- Closes the oil tank of a cart's hydraulic unit and carries what hangs in the oil.
- Below it: a welded steel rim, 790 × 340 mm outside with a 710 × 260 mm opening, and a 2.5 mm rubber gasket to be squeezed to 2 mm.
- The rim has twelve blind M8 threads round its edge, at x = 0, ±186 and ±372 mm and y = ±147 mm, plus x = ±372 mm at y = 0, from the middle.
- Three fittings with M30 × 2 male threads, 14 mm long: filler at (−290, 50), return filter at (−170, −50), suction pipe at (300, 60).
- Loads: hoses pulling on the fittings; no pressure in the tank.
- Paint shop, so no drips may get in. Removed for cleaning. Twelve a year.

Two things set the thickness: the gasket must be squeezed evenly between screws 186 mm apart, and three fittings must screw straight into the lid. Plate of 9.5 mm does both. It is stiff between screws, and gives an M30 × 2 thread nearly five turns without welded bosses, which would distort the sealing face.

The lid is a flat rectangle of 790 × 340 mm, flush with the rim. S235 is enough, as nothing but hoses loads it. It is laser-cut, and only the three M30 threads are machined.

The twelve screw holes are 10 mm for M8, wider than usual, since the rim belongs to a welded tank and its threads may be slightly out of place. The lid is painted by itself, because it comes off for cleaning.

The part in CadQuery (millimetres):

```python
"""Tank lid."""

import cadquery as cq

T10 = 9.53
TANK_L = 780
TANK_W = 330
TANK_LIP = 5
TANK_PITCH = (186, 147)
FILLER_AT, FILTER_AT, SUCTION_AT, FILLER_D = (-290, 50), (-170, -50), (300, 60), 30  # on the lid


def border(pitch, across, down):
    """The outermost places of a grid."""
    return [((i - (across - 1) / 2) * pitch[0], (j - (down - 1) / 2) * pitch[1]) for i in range(across) for j in range(down) if i in (0, across - 1) or j in (0, down - 1)]


TANK_SCREWS = border(TANK_PITCH, 5, 3)

result = (
    cq.Workplane("XY")
    .box(TANK_L + 2 * TANK_LIP, TANK_W + 2 * TANK_LIP, T10, centered=(True, True, False))
    .faces(">Z")
    .workplane(origin=(0, 0, 0))
    .pushPoints(TANK_SCREWS)
    .hole(10)
    .pushPoints([FILLER_AT, FILTER_AT, SUCTION_AT])
    .hole(FILLER_D)  # M30 x 2
)
```
